- Props the front of a live wire feeder against an earthed steel plate on a robot's elbow.
- Datum: the plate's outer face is x = 0, to the rear is minus; z is height above the wire.
- Feeder: flat top at z 24 with an upright M5 thread, 10 mm deep, at x −87.5.
- Plate: 3 mm thick, with two 5.5 mm holes at z 36 and 59, in the same vertical plane as the feeder's screw.
- A torch connector, 22 mm across, runs along the wire's line below.
- Pushing wire pulls the feeder to the rear with up to 190 N.
- Must insulate against welding voltage, with dust about.
- The plate is fitted first, with this part on it. The feeder then slides in from the rear, and its screw is driven from above.
- 300 a year.

The part has to carry 190 N and insulate, so it is milled from 16 mm acetal plate, with no metal running through from end to end. More than 65 mm of plastic lies between the feeder's screw and the plate's screws.

It is a bridge with two legs, each 19 mm wide, and a 19 mm deep beam on top. The load enters at z 24, 34.5 mm below the beam's middle: 190 × 34.5 / (16 × 19² / 6) ≈ 7 MPa, low for acetal. The legs end at z 24, 13 mm above the torch connector.

The feeder's screw passes down the rear leg from the top, with its head sunk 12 mm, so an M5 × 40 engages 8 mm. The front leg is tapped 14 mm deep for the two plate screws, since plastic threads need length. Inside corners have 6 mm radii for the cutter and against cracks.

The model, in CadQuery:

```python
"""Feeder stay, laid on its side: the plate's outer face is at x = 52.96, with the rear toward minus; y is the height above the wire, and z runs through the thickness."""

import cadquery as cq

SHEET = 3.04
PITCH = {3: 0.5, 4: 0.7, 5: 0.8, 6: 1, 8: 1.25, 10: 1.5, 12: 1.75}
CLEAR = {3: 3.4, 4: 4.5, 5: 5.5, 6: 6.6, 8: 9, 10: 11, 12: 13.5}
SEAT = {3: 6.5, 4: 8, 5: 10, 6: 11, 8: 15}
DRILL_POINT = 0.3  # of the diameter, at 118 degrees


def tapped(size, depth):
    """A tapped hole along -x from the origin, drilled 3 pitches past its thread."""
    d, shoulder = size - PITCH[size], depth + 3 * PITCH[size]
    return (
        cq.Workplane("XY")
        .polyline([
            (0, 0), (0, size / 2), (-depth, size / 2), (-depth, d / 2),
            (-shoulder, d / 2), (-shoulder - DRILL_POINT * d, 0),
        ])
        .close()
        .revolve(360, (0, 0), (1, 0))
    )


ELBOW_REAR = 56
STAY_Y, STAY_X, STAY_Z, STAY_BAR = (9, 25), (-44, ELBOW_REAR - SHEET), (24, 68), 19

STAY_T, (STAY_REAR, STAY_FRONT), (STAY_LOW, STAY_TOP) = STAY_Y[1] - STAY_Y[0], STAY_X, STAY_Z
STAY = [
    (STAY_REAR, STAY_LOW),
    (STAY_REAR + STAY_BAR, STAY_LOW),
    (STAY_REAR + STAY_BAR, STAY_TOP - STAY_BAR),
    (STAY_FRONT - STAY_BAR, STAY_TOP - STAY_BAR),
    (STAY_FRONT - STAY_BAR, STAY_LOW),
    (STAY_FRONT, STAY_LOW),
    (STAY_FRONT, STAY_TOP),
    (STAY_REAR, STAY_TOP),
]
STAY_SCREW_Z = (STAY_LOW + 12, STAY_TOP - 9)

stay = (
    cq.Workplane("XY")
    .polyline(STAY)
    .close()
    .extrude(STAY_T)
    .edges("|Z").filter(lambda e: STAY_LOW + 1 < e.Center().y < STAY_TOP - 1).fillet(6)  # inner corners
    .edges("|Z and <X and >Y").fillet(2)
    .edges("(|Z and <Y) or (|Z and >X and >Y)").fillet(1)
)

# feeder screw
stay = (
    stay.copyWorkplane(cq.Workplane("ZX", origin=(0, STAY_TOP, 0)))
    .pushPoints([(STAY_T / 2, STAY_REAR + STAY_BAR / 2)])
    .cboreHole(CLEAR[5], SEAT[5], 12)
)

# plate screws
for z in STAY_SCREW_Z:
    stay = stay.cut(tapped(5, 14).translate((STAY_FRONT, z, STAY_T / 2)))

result = stay
```
